Welded frames vary, and one bearing support on our tracked mower has to be set to height at assembly. Its flat foot is 190 mm long and 24 mm wide, and sits on a steel shelf under three M8 bolts in a row, 82 mm apart. From the bolts' line the foot reaches 11 mm outward and 13 mm inward.

We need a packing piece between foot and shelf. The fitter must be able to change it from the outer side with the bolts only loosened. The height to make up is 0.5 to 2 mm, usually about 1 mm. The joint must stay firm under clamping, and it gets wet. 1,000 a year.

If the bolts stay in, the shim needs open slots rather than holes. Three slots, 11 mm wide and 82 mm apart, open toward the inner edge, so the piece pushes in from outside until the bolts stand in the slots' round ends. A strip 5.5 mm wide remains along the outer edge and holds it together.

The outline copies the foot, 190 x 24 mm with 4 mm corners, so the foot is backed over its whole length and nothing sticks out.

The normal piece is 1 mm thick. Other thicknesses from 0.5 to 2 mm use the same cutting outline, which is why it is laser cut from S235 sheet. It is zinc plated, because a coat of paint would creep under the bolts.

The model, in CadQuery:

```python
"""Arch shim. Slid in from outside under the arch's foot, round the bolts, which lie on the x axis."""

import cadquery as cq

PLATE = 4
ARCH_Y = 60
ARCH_FOOT = (95, 24)
ARCH_BOLT_Y = 37
ARCH_BOLT_STEP = 82
ARCH_SHIM = 1
CLEAR = {3: 3.4, 5: 5.5, 6: 6.6, 8: 9, 10: 11}  # ISO 273, medium

outer = ARCH_Y - 3 * PLATE - ARCH_BOLT_Y
slots = (
    cq.Workplane("XY")
    .center(0, -ARCH_FOOT[1] / 2)
    .rarray(ARCH_BOLT_STEP, 1, 3, 1)
    .slot2D(ARCH_FOOT[1] + CLEAR[10], CLEAR[10], 90)
    .extrude(ARCH_SHIM)
)
shim = (
    cq.Workplane("XY")
    .center(0, outer - ARCH_FOOT[1] / 2)
    .rect(2 * ARCH_FOOT[0], ARCH_FOOT[1])
    .extrude(ARCH_SHIM)
    .edges("|Z")
    .fillet(4)
    .cut(slots)
)

result = shim
```
